- Return spring and moving contact for twelve keys on a toy's circuit board.
- Datum: board face; x from the middle, z above the floor.
- Board corners: (±13.5, 85), (±26.5, 98), (±26.5, 121), (±23.5, 138), (±15, 141.2).
- Key feet wait 4 mm above the board, at x 0, ±17.7 (z 133); ±7, ±21 (z 119.4, but 119 at x 7); 0, ±21 (z 104.6); ±12.7 (z 90.6).
- Each must travel 0.8 mm, close a contact on the board, and return. Force: 2 N at most.
- Contacts are closed by conductive pills, 3.6 mm across and 0.5 mm thick.
- Posts 4.2 mm across meet the board at (±11.2, 138.3) and (±13, 97.6).
- A switch, 12 × 5.6 mm, stands at (0, 90.6).
- 100,000 a year.

One sheet of silicone can be spring, cover and pill carrier for all twelve keys. It is pressed in a hot mould over the pills, which bond as it cures.

Each key gets a dome with a pad 5.4 mm across and 4 mm high. The pill hangs under the pad, 0.8 mm above the board, so the travel is set by the mould and not by assembly. The skirt round the pad is 0.5 mm thick and leans at 38°. In 50 Shore A I expect it to snap through at 1.1 to 1.7 N; samples must confirm that.

A closed dome would trap air and feel stiff. A groove 1.2 mm wide and 0.35 mm deep runs under each row to both edges, so the sheet covers the contacts but doesn't seal them.

The sheet is 1 mm thick and stays 0.5 mm inside the board's outline, except along both lower slopes, where it runs flush with the board. Two 4.5 mm holes locate it on the lower posts and two 4.5 mm slots on the upper ones, and a notch in its lower edge clears the switch.

The slots are open at the top edge, since closed holes would leave only 0.15 mm there, which would tear as the sheet is stripped from the mould. The lower slopes are flush for the sake of the two lowest domes: 0.5 mm further in, the rim round the hollow would be only 0.3 mm wide, and the skirt could spread there and lose force. Flush, the rim is 0.8 mm.

The part in build123d (millimetres):

```python
"""Key mat. X is the brief's x and Y the brief's z; Z points from the board's face to the keys. Twelve domes of 50 Shore A, each with a shallow skirt and a carbon pill under its pad; a groove under each row vents them to both edges."""

import math
from build123d import *

DRAFT = 0.7
BOSS_D = 4.4
KEYS = {"Circle key": (-17.7, 133), "Rectangle key": (0, 133), "Hexagon key": (17.7, 133),
        "Star key": (-21, 119.4), "Diamond key": (-7, 119.4), "Triangle key": (7, 119), "Square key": (21, 119.4),
        "Pentagon key": (-21, 104.6), "Oval key": (0, 104.6), "Heart key": (21, 104.6),
        "Number key": (-12.7, 90.6), "Shape key": (12.7, 90.6)}
KEY_TRAVEL = 0.8
KNOB_Z = 90.6
MAT_T = 1
DOME_H = 4
PILL = (3.6, 0.5)
BOARD_EDGE = [(13.5, 85), (26.5, 98), (26.5, 121), (23.5, 138), (15, 141.2)]
BOARD_SCREWS = [(11.2, 138.3), (-11.2, 138.3), (13, 97.6), (-13, 97.6)]
SWITCH_BODY = (12, 5.6, 4)


def tand(angle):
    return math.tan(math.radians(angle))


def rib(plane, centre, size, height, taper=DRAFT):
    """A drafted block that stands on plane, size at its root."""
    (u, v), shrink = centre, 2 * tand(taper) * abs(height)
    rings = [Wire.make_polygon([(u + i * (size[0] - s) / 2, v + k * (size[1] - s) / 2, h) for i, k in ((-1, -1), (1, -1), (1, 1), (-1, 1))]) for s, h in ((0, 0), (shrink, height))]
    sides = [Face(Wire.make_polygon([a, b, d, c])) for a, b, c, d in ((*(e @ t for t in (0, 1)), *(f @ t for t in (0, 1))) for e, f in zip(rings[0].order_edges(), rings[1].order_edges()))]
    return plane * Solid(Shell([*sides, *map(Face, rings)])).fix()


def outline(points, radius=0):
    """A polygon with rounded corners; a third figure gives a corner its own radius."""
    with BuildSketch() as sketch:
        Polygon(*(p[:2] for p in points), align=None)
        for p in points:
            if r := p[2] if len(p) > 2 else radius:
                fillet(sketch.vertices().sort_by_distance((*p[:2], 0))[0], r)
    return upward(sketch.face())


def upward(face):
    return face if face.normal_at().Z > 0 else -face


def both_sides(points):
    """The points of a right half, and those of the left half back again."""
    return [*points, *((-p[0], *p[1:]) for p in points[::-1] if p[0])]


def grown(face, by):
    return upward(Face(face.outer_wire().offset_2d(by)))


def turned(profile, axis=Axis.Z, arc=360):
    """A solid of revolution from (radius, height) points about Z; a third figure rounds that corner."""
    return Solid.revolve(Plane.XZ * outline(profile), arc, axis)


DOME_R, PILL_Z, VENT = 4.2, KEY_TRAVEL, (1.2, 0.35)

roof = PILL_Z + PILL[1]
(x0, y0), (x1, y1), *upper = BOARD_EDGE
shift = 0.5 * math.sqrt(2)  # moves the lower slopes, at 45 degrees, out by 0.5, so that they end flush with the board once the outline is set in
edge = [(x0 + shift, y0), (x1, y1 - shift), *upper]
with BuildPart() as mat:
    with BuildSketch():
        add(grown(outline(both_sides(edge)), -0.5))
        with Locations(*BOARD_SCREWS[:2]):  # slots, open at the top edge
            SlotCenterPoint((0, 5), (0, 0), BOSS_D + 0.1, mode=Mode.SUBTRACT)
        with Locations(*BOARD_SCREWS[2:]):
            Circle(BOSS_D / 2 + 0.05, mode=Mode.SUBTRACT)
        with Locations((0, KNOB_Z - 2)):
            Rectangle(SWITCH_BODY[0] + 1.5, SWITCH_BODY[1] + 9, mode=Mode.SUBTRACT)
    extrude(amount=MAT_T)
    with Locations(*KEYS.values()):
        add(turned([(0, MAT_T), (DOME_R - 0.1, MAT_T), (2.8, 2), (2.7, DOME_H), (0, DOME_H)]))
        add(turned([(0, 0), (DOME_R - 0.5, 0), (DOME_R - 0.6, 0.75), (2.3, 1.75), (2.05, 1.75), (2, roof), (0, roof)]), mode=Mode.SUBTRACT)
    add([rib(Plane.XY, (0, KEYS[name][1]), (60, VENT[0]), VENT[1], 10) for name in ("Circle key", "Star key", "Oval key", "Number key")], mode=Mode.SUBTRACT)

result = mat.part
```
